Gas at 50 bar pushes a thick quartz window up against the steel yoke of a press. Glass must not bear on steel directly, so this part goes between them. Sizes in mm.
- Window: Ø250, flat on top up to Ø248. The gas acts on its whole area: 5 N/mm² × 49,090 mm² = 245 kN.
- Yoke: a milled face with a bore of 206.5.
- The window and this part sit in a housing bored to 250.2. Beside this part, its mouth widens upward from 251.7 to 253.2.
- UV comes down through the bore and needs Ø200 clear, for the wafer.
- A thin mirror lining, 205 inside and 0.5 thick, stands in the yoke's bore and has to rest on this part.
- The load comes and goes up to 120 times an hour.
- A chuck at up to 200 °C works below the window.
- No particles or oil.
- Ten a year.

A hard speck or a high spot on the steel would load the glass at one point and could crack it. The cushion has to give way there, yet not creep out under the load.

The load spreads between the yoke's bore and the edge of the glass's flat: 245,000 N / 14,800 mm² = 17 N/mm². Rubber would squeeze out at that pressure. PEEK bears it, also when warm, and is far softer than steel or quartz. At 2 mm thick it gives 17 / 3,600 × 2 = 0.009 mm, enough to even out the small errors of a milled face.

It is a plain flat ring, cut from 2 mm sheet, so ten a year need no mould. In the housing's mouth, its Ø250 outside can shift by (251.7 − 250) / 2 = 0.85. The 205 bore then still leaves 205 − 1.7 = 203.3 clear for the light, and the ring still carries most of the mirror lining's edge.

The model, in FreeCAD:

```python
"""Window cushion."""

import FreeCAD as App
import Part
from FreeCAD import Vector

APERTURE = 205
QUARTZ_D = 250
CUSHION = 2

cushion = Part.makeCylinder(QUARTZ_D / 2, CUSHION)
bore = Part.makeCylinder(APERTURE / 2, CUSHION)

result = cushion.cut(bore)
Part.show(result)
```
